A driverless carrier needs a soft bumper round each of its four corners. It covers a safety contact strip and must pass any touch on to it.

Datum is the centre of the corner's radius, at mid-height of the bumper. The steel skirt behind has a 100 mm outer radius. From there its side face runs back 104 mm, and its end face runs 229.5 mm to the neighbouring bumper. The strip, 16 mm high and 9.5 mm thick, lies on the skirt and stops 24 mm short of both ends. Its leads leave through the skirt behind it. The bumper may stand out 35 mm at most and be 40 mm high.

It will brush racks and feet daily, at 5 to 40 °C. We need 480 a year, and would like a single part for left and right.

At 480 a year of one shape, a mould pays. I foam the bumper in polyurethane with a closed skin, soft enough that a touch reaches the strip.

The section is 20 mm thick and 38 mm high. A groove in the back, 20 mm high and 10 mm deep, takes the strip with 2 mm free above and below. That leaves 10 mm of foam in front of the strip and 9 mm lips to bond to the skirt. The outer edges are rounded with 14 mm, so it slides off a rack.

The groove runs round the corner, so a straight core could not leave it. A slide on the diagonal draws it in one pull; its core runs on past both ends of the bumper and is cut off there at 45°. That leaves the groove open at both ends, so the strip can run on to them. A strip that stops 24 mm short leaves 24 + 1 + 24 = 49 mm blind where two bumpers meet. I ask the strip's designer for one that is 22 mm longer at each end and senses right to its tips. It ends 2 mm from the bumper's ends, and 2 + 1 + 2 = 5 mm stays blind between two strips, far less than the width of a foot or a rack's post. With the shorter strip the 49 mm would stay blind, so the bumper needs the longer one. The shape is the same above and below its middle, so turned over it fits the opposite hand. A 1 mm seam marks off the end on the side.

CAD program (CadQuery, mm):

```python
"""Bumper."""

import cadquery as cq

LENGTH, WIDTH, CORNER = 800, 660, 100
SEAM = 1
SKIRT_X = 196
BUMPER_H = 38
BUMPER_T = 20
BUMPER_CAP = 16
STRIP_H, STRIP_T = 20, 10  # room for the contact strip
GROOVE_OUT = 12  # the groove's core runs on past both ends, more than STRIP_T, so that they are open to full depth


def corner_band(t, height, short):
    """A band on the body's corner, about the corner's centre, that stops short of both ends."""
    near = SKIRT_X + short - LENGTH / 2 + CORNER
    far = CORNER - WIDTH / 2 + SEAM / 2 + short
    return (
        cq.Workplane("XY", origin=(0, 0, -height / 2))
        .moveTo(near, CORNER)
        .lineTo(0, CORNER)
        .tangentArcPoint((CORNER, 0), relative=False)
        .lineTo(CORNER, far)
        .lineTo(CORNER + t, far)
        .lineTo(CORNER + t, 0)
        .tangentArcPoint((0, CORNER + t), relative=False)
        .lineTo(near, CORNER + t)
        .close()
        .extrude(height)
    )


def bumper_body():
    body = (
        corner_band(BUMPER_T, BUMPER_H, 0)
        .faces("|Z").edges(">Y").fillet(14)  # runs on round the corner
        .faces("<X").edges("not <Y").fillet(4)
    )
    # the seam of the end cap
    seam = cq.Workplane("YZ", origin=(SKIRT_X - LENGTH / 2 + CORNER + BUMPER_CAP, CORNER, 0))
    core = (
        seam.rect(2 * (BUMPER_T - SEAM), BUMPER_H - 2 * SEAM)
        .extrude(SEAM)
        .edges("|X").fillet(14 - SEAM)
    )
    ring = seam.rect(2 * BUMPER_T + 2, BUMPER_H + 2).extrude(SEAM).cut(core)
    return body.cut(ring)


def bumper_groove():
    """Runs out through both ends of the bumper; beyond them it is cut off at 45 degrees, the way the mould's slide draws."""
    near, far = SKIRT_X - GROOVE_OUT - LENGTH / 2 + CORNER, CORNER - WIDTH / 2 - GROOVE_OUT
    return (
        cq.Workplane("XY", origin=(0, 0, -STRIP_H / 2))
        .moveTo(near + STRIP_T, CORNER + STRIP_T)
        .lineTo(0, CORNER + STRIP_T)
        .tangentArcPoint((CORNER + STRIP_T, 0), relative=False)
        .lineTo(CORNER + STRIP_T, far + STRIP_T)
        .lineTo(CORNER - 150, far - 150)
        .lineTo(near - 150, CORNER - 150)
        .close()
        .extrude(STRIP_H)
    )


result = bumper_body().cut(bumper_groove())
```
